Four sugar dosers stand in a row in a food machine's cabinet, and one support carries them all. Their level axes are 42 mm apart and 54.8 mm above the cabinet floor. Behind the support's upright face hangs a gearmotor on each axis, 180 g, with a boss 16 across and 2 high and four M3 threads on a 22 mm circle at 45°. Against its front sits a plastic seat, 36 wide, reaching 24 above the axis, with M4 threads 12 to each side and 18 above, and in its back a recess round the axis, 30 across and 2.5 deep; it holds a 0.7 kg cartridge centred 46 mm ahead. The floor has M4 threads under the first and last axis, 36 mm ahead of that front. Each auger takes up to 0.6 N m. 300 a year.

Motors and seats must share one plane, so a single folded angle carries all four dosers. It is 2 mm galvanised steel, laser cut with every hole in one run, which keeps the 42 mm pitch true. The zinc needs no further coating.

The motor's boss sets the thickness: 2 mm high, it fills the sheet and ends flush with the front. The motor's screws come from the front; their button heads stand 1.65 mm proud and reach 13.9 mm from the axis, within the seat's recess, so the seat lies flat. Motor and seat are screwed to the same sheet, so an auger's 0.6 N m closes through it and does not reach the floor.

The foot points forward, under the cartridges, where its two screws can be reached. Four cartridges bend the fold with 4 × 0.7 × 9.81 × 46 = 1,260 N mm. Over a width of 162 mm that is 12 MPa. The upright ends level with the seats' tops, 78.8 mm above the floor.

CAD program (build123d, mm):

```python
"""Doser bracket, placed as in the cabinet: y runs to the rear, with the upright's front at y = 122; z runs up, with the cabinet floor at z = 21.2."""

import math
from build123d import *

FOOT_H = 20
SKIN = 1.2
FLOOR = FOOT_H + SKIN
CLEAR = {3: 3.4, 4: 4.5, 5: 5.5, 8: 8.5}
DOSER_XS, DOSER_Y, DOSER_Z = [329 + 42 * k for k in range(4)], 122, 76
DOSER_W = 36
DOSER_UP = 24
DOSER_BOLTS, GEAR_PCD, GEAR_BOSS, BRACKET_T, BRACKET_FOOT = [(-12, 18), (12, 18)], 22, 16, 2, 44
BRACKET_BOLTS = [(x, DOSER_Y - BRACKET_FOOT + 8) for x in (DOSER_XS[0], DOSER_XS[-1])]
Z = Vector(0, 0, 1)


def polar(r, angle):
    return r * math.cos(math.radians(angle)), r * math.sin(math.radians(angle))


def ring_of(pcd, count, first=0):
    return [polar(pcd / 2, first + 360 * k / count) for k in range(count)]


def about(centre, offsets):
    return [(centre[0] + a, centre[1] + b) for a, b in offsets]


def outline(corners):
    """A face through corners (u, v) or (u, v, radius)."""
    points, ends = [Vector(*c[:2]) for c in corners], []
    for k, (p, corner) in enumerate(zip(points, corners)):
        back, ahead = (points[k - 1] - p).normalized(), (points[(k + 1) % len(points)] - p).normalized()
        half, r = math.radians(back.get_angle(ahead)) / 2, corner[2] if len(corner) > 2 else 0
        ends.append((p + back * (r / math.tan(half)), p + (back + ahead).normalized() * (r / math.sin(half) - r), p + ahead * (r / math.tan(half))) if r else (p, None, p))
    edges = []
    for (a, crown, b), following in zip(ends, ends[1:] + ends[:1]):
        if crown is not None:
            edges.append(Edge.make_three_point_arc(a, crown, b))
        if (following[0] - b).length > 1e-6:
            edges.append(Edge.make_line(b, following[0]))
    face = Face(Wire(edges))
    return face if face.normal_at().Z > 0 else -face


def disc(d, at=(0, 0)):
    return Face(Wire.make_circle(d / 2, Plane(origin=(*at, 0))))


def discs(d, places):
    return [disc(d, at) for at in places]


def inset(corners, by):
    """The corners of an anticlockwise outline, moved inward."""
    points, moved = [Vector(*c[:2]) for c in corners], []
    for k, (p, corner) in enumerate(zip(points, corners)):
        a, b = (Z.cross(way.normalized()) for way in (p - points[k - 1], points[(k + 1) % len(points)] - p))
        q = p + (a + b) * (by / (1 + a.dot(b)))
        moved.append((q.X, q.Y, max(corner[2] - by, 0) if len(corner) > 2 else 0))
    return moved


def folded(line, t):
    """Section of a sheet that bends to the left: line is its outer face; a corner's third number is its outer radius, else 2 t."""
    outer = [line[0], *((*c[:2], c[2] if len(c) > 2 else 2 * t) for c in line[1:-1]), line[-1]]
    first, last = (Vector(*p) + Z.cross((Vector(*b[:2]) - Vector(*a[:2])).normalized()) * t for p, a, b in ((line[0], *line[:2]), (line[-1], *line[-2:])))
    return outline([*outer, (last.X, last.Y), *inset(outer, t)[-2:0:-1], (first.X, first.Y)])


def pad(axis, start, end, *faces, mode=Mode.ADD):
    """Extrudes a sketch along an axis from start to end. Its u and v are y, z along X; x, z along Y; x, y along Z."""
    low, high = sorted((start, end))
    with BuildSketch({"X": Plane.YZ.offset(low), "Y": Plane.XZ.offset(-high), "Z": Plane.XY.offset(low)}[axis]) as sketch:
        add(faces)
    extrude(sketch.sketch, amount=high - low, mode=mode)


def cut(axis, start, end, *faces):
    pad(axis, start, end, *faces, mode=Mode.SUBTRACT)


GEAR_BOLTS = ring_of(GEAR_PCD, 4, 45)

back = DOSER_Y + BRACKET_T
with BuildPart() as bracket:
    pad("X", DOSER_XS[0] - DOSER_W / 2, DOSER_XS[-1] + DOSER_W / 2, folded([(DOSER_Y - BRACKET_FOOT, FLOOR), (back, FLOOR), (back, DOSER_Z + DOSER_UP)], BRACKET_T))
    for x in DOSER_XS:
        cut("Y", DOSER_Y, back, disc(GEAR_BOSS + 0.1, (x, DOSER_Z)), *discs(CLEAR[3], about((x, DOSER_Z), GEAR_BOLTS)), *discs(CLEAR[4], about((x, DOSER_Z), DOSER_BOLTS)))
    cut("Z", FLOOR, FLOOR + BRACKET_T, *discs(CLEAR[4], BRACKET_BOLTS))

result = bracket.part
```
